Inside an actuator's anodised guard tube, 36 mm in bore, a steel ball nut travels 150 mm at 8 mm/s and must not scrape the wall. This part guides it. It sits on the nut's 26.5 mm neck, in the 4.5 mm between the end of a 28 mm push tube and the nut's 32 mm flange, and carries no thrust. The load outside is guided, so only small side forces arrive, in a greased space. 3,000 are needed a year.

Acetal slides on anodised aluminium with little grease and does not score it, which steel would. A plain ring is enough, because tube end and flange already trap it: 4.3 mm long, with no fastening of its own. That leaves 0.2 mm of end play. At 4.5 mm it would fill its gap exactly, and a ring turned slightly too long would be squeezed when the tube is tightened against the neck's shoulder.

The 35.7 mm outside leaves 0.15 mm a side in the guard tube. It also stands 1.85 mm proud of the nut's flange, so the flange stays clear of the wall. The 26.7 mm bore slips over the neck with 0.1 mm a side. All edges have 0.3 mm chamfers. At this size the ring is quickly turned from rod, and needs no mould.

CAD program (build123d, mm):

```python
"""Slide ring."""

from build123d import *

RING_PLAY = 0.2
EDGE = 0.3
NUT_NECK_D = 26.5
SLIDE_D = 35.7
SLIDE_L = 4.5  # the gap between push tube and flange
UP = (Align.CENTER, Align.CENTER, Align.MIN)


def rod(d, z0, z1, mode=Mode.ADD):
    with Locations((0, 0, z0)):
        Cylinder(d / 2, z1 - z0, align=UP, mode=mode)


def bore(d, z0, z1):
    rod(d, z0, z1, Mode.SUBTRACT)


inside = NUT_NECK_D + RING_PLAY
outside = SLIDE_D
length = SLIDE_L - RING_PLAY  # end play, so that the tube never squeezes it
edge = EDGE

with BuildPart() as ring:
    rod(outside, 0, length)
    bore(inside, 0, length)
    if edge:
        chamfer(ring.edges().filter_by(GeomType.CIRCLE), edge)

result = ring.part
```
